A servo motor lies in a round 150 mm seat in a robot's wrist, behind gears that run in oil. Its flange is 112 mm square with rounded corners, so oil could run past all four sides. We need a piece in front of the flange that shuts the seat.

From the flange's face, forward: the motor's spigot is 80 mm across and 8 mm long, with an O-ring in its own groove. The seat continues for 22 mm, and the gears begin beyond it. Four M6 screws on a 132 mm circle come from the front, through our piece and the flange, into the housing; sealing washers lie under their heads. Oil pressure is slight. 250 a year.

A plain ring closes the seat: 149.95 mm outside, 80 mm inside and 10 mm thick. The bore covers the motor's 8 mm spigot, so the O-ring there seals the inner edge. That O-ring stands 0.6 mm proud of the spigot, so an edge with a chamfer of only 0.5 mm could nick it as the ring goes on. All the ring's edges therefore have 1 mm chamfers: the bore's mouth is 82 mm wide, the O-ring 81.2 mm, and the ring goes on safely either way round. A groove round the outside, 4 mm wide and 2.4 mm deep, takes a 3 mm O-ring, squeezed by a fifth against the 150 mm seat.

The 10 mm gives that groove 3 mm of wall on each side, and uses less than half of the seat's free depth. Between the groove's floor and the four 6.6 mm screw holes 3.3 mm of metal remain.

The ring only passes the screws' clamp force to the flange, so aluminium 6061-T6 is enough. It is turned and grooved from tube, which wastes little for such a large bore, and drilled in a jig.

CAD program (CadQuery, mm):

```python
"""Oil plate. z = 0 is the face of the motor's flange; forward, toward the gears, is -z."""

import cadquery as cq

SLIP = 0.05
GROOVE_WIDTH = 4
GROOVE_DEPTH = 2.4
CLEARANCE = {4: 4.5, 5: 5.5, 6: 6.6, 8: 9, 10: 11, 12: 13.5, 16: 17.5}

CORNERS = 150 - SLIP
SPIGOT = 80
BOLT_CIRCLE = 132
BOLT = 6

OIL_PLATE_LENGTH = 10
EDGE = 1

# The bore's chamfers lead in the O-ring of the motor's spigot, which stands 0.6 proud
plate = (
    cq.Workplane("XY")
    .circle(CORNERS / 2)
    .circle(SPIGOT / 2)
    .extrude(-OIL_PLATE_LENGTH)
    .faces("<Z or >Z")
    .edges()
    .chamfer(EDGE)
)

# The groove of an O-ring round the plate
groove = (
    cq.Workplane("XY", origin=(0, 0, -OIL_PLATE_LENGTH / 2 - GROOVE_WIDTH / 2))
    .circle(CORNERS / 2 + 5)
    .circle((CORNERS + SLIP) / 2 - GROOVE_DEPTH)
    .extrude(GROOVE_WIDTH)
)

# screw holes
result = (
    plate.cut(groove)
    .faces(">Z")
    .workplane(origin=(0, 0, 0))
    .polarArray(BOLT_CIRCLE / 2, 45, 360, 4)
    .hole(CLEARANCE[BOLT])
)
```
